Each phase of a 35 kV star-connected transformer needs a fixed high-voltage coil of 648 turns at 28.07 V a turn, carrying 66 A continuously and 0.94 kA for 2 s in a fault. From the limb's axis it is wound on sixteen equally spaced upright strips, 16 mm wide, whose faces lie at 248 mm radius, and it must leave an oil duct inside the next barrier at 306 mm; end rings 740 mm apart press on it, and sixteen radial grooves in the face of each, 40 mm wide and 10 mm deep, let the oil through midway between the strips. The line lead joins its top at 280 mm radius, and the link to the tap winding runs outward under its foot from 258 mm. Oil at up to 100 °C cools it by natural flow alone, and 300 coils are wound a year.

The coil must shed its heat without pumps or fans, so conductor size and oil ducts decide its form. Paper-covered copper strip of 10 × 2.24 mm carries 66/22.4 = 2.9 A/mm². It is wound in continuous discs to the full 740 mm, so both end rings bear on it.

The winding is 42 mm deep, from 248 to 290 mm radius, and leaves 16 mm to the next barrier. Solid, it would bury its middle turns 21 mm from oil. A 6 mm duct is therefore wound in half way, which makes two layers of 18 mm and leaves no conductor more than 9 mm from oil. Sixteen strips, in line with those under the coil, hold the duct open from end to end.

Copper loss is about 66² × 0.021 × 1,095/22.4 = 4.5 kW. Over 4.2 m² of open surface on four faces, that is about 1.1 kW/m².

CAD program (build123d, mm):

```python
"""HV winding."""

from functools import cache
from build123d import *

HV_COIL = (248, 290)
COIL_H = 740
STRIP_W = 16
MAT_STRIPS = 16
COIL_DUCT_W = 6


def cut_holes(holes):
    """Cuts (diameter, points) rows from the open sketch."""
    for d, points in holes:
        with Locations(*points):
            Circle(d / 2, mode=Mode.SUBTRACT)


def disc(d, t, inner=0, holes=()):
    """A disc, ring, bar or tube that stands on z = 0."""
    with BuildPart() as part:
        with BuildSketch():
            Circle(d / 2)
            if inner:
                Circle(inner / 2, mode=Mode.SUBTRACT)
            cut_holes(holes)
        extrude(amount=t)
    return part.part


def hoop(radii, h):
    return disc(2 * radii[1], h, 2 * radii[0])


def channels(inner, outer):
    """The section of a duct between its strips; a short circuit thrusts this coil outward, and the strips pass the inner layer's push on to the outer layer."""
    with BuildSketch() as section:
        Circle(outer)
        Circle(inner, mode=Mode.SUBTRACT)
        with PolarLocations(outer, MAT_STRIPS, 180 / MAT_STRIPS):
            Rectangle(outer, STRIP_W, mode=Mode.SUBTRACT)
    return section.sketch


def ducted_winding(radii):
    """Strips that are wound in half way keep an oil duct open from end to end, so that no conductor lies more than 9 from the oil."""
    with BuildPart() as part:
        add(hoop(radii, COIL_H))
        extrude(channels(*[(sum(radii) + side * COIL_DUCT_W) / 2 for side in (-1, 1)]), amount=COIL_H, mode=Mode.SUBTRACT)
    return part.part


@cache
def make_hv_winding():
    return ducted_winding(HV_COIL)  # continuous discs, 18.2 kV; 4.45 kW on 4.2 m2


result = make_hv_winding()
```
